One bar across the back of a lift serves as its handle and as the axle of two wheels, on which the lift is laid and rolled into a van. Measured from the middle outward, on each side: a 4 mm steel arm holds the bar at 77 to 81 mm; a bought wheel with a 20 mm nominal bore turns on it from 84 to 124 mm, between 3 mm washers; and beyond that goes a rubber grip, 110 mm deep inside. Each wheel can carry about 700 N, and each hand may lift with 350 N. It lives outdoors at times, and 1,500 are made a year.

The wheels' bore settles the outside at 20 mm, and one straight tube can then do everything. The hardest case is a hand lifting at the middle of a grip, about 114 mm outside the arm: 350 N gives 40 N·m. A wall of 2.5 mm has a section modulus of 537 mm³, so the stress is about 75 MPa, easy for S355. The wheel's 700 N acts close to the arm and bends the tube less.

The length of 492 mm leaves room for the grips outside the wheels. A 4 mm cross hole on each side, 129.3 mm from the middle, takes a pin that keeps the wheel and its washers on.

The tube is sawn and drilled in a jig, welded to its arms and powder-coated, with masking where bare metal is needed.

The part in CadQuery (millimetres):

```python
"""Push bar. z runs along it from one end, so the middle that the brief measures from is at z = PUSH_HALF."""

import cadquery as cq

FIN_OUT = 73
SIDE_T = 4
SIDE_OUT = FIN_OUT + SIDE_T
PUSH_TUBE = (20, 2.5)
PUSH_HALF = 246
LOADING_WHEEL, WASHER_T = (150, 40), 3
WHEEL_X = SIDE_OUT + SIDE_T + WASHER_T
WHEEL_PIN_X = WHEEL_X + LOADING_WHEEL[1] + WASHER_T + 2.3
SIDES = (-1, 1)


def ring(d, bore, length):
    return cq.Workplane("XY").circle(d / 2).circle(bore / 2).extrude(length)


def round_tube(d, wall, length):
    return ring(d, d - 2 * wall, length)


PUSH_HOLES = [(0, PUSH_HALF + s * WHEEL_PIN_X) for s in SIDES]
blank = round_tube(*PUSH_TUBE, 2 * PUSH_HALF)
holes = cq.Workplane("XZ").pushPoints(PUSH_HOLES).circle(4 / 2).extrude(PUSH_TUBE[0], both=True)

result = blank.cut(holes)
```
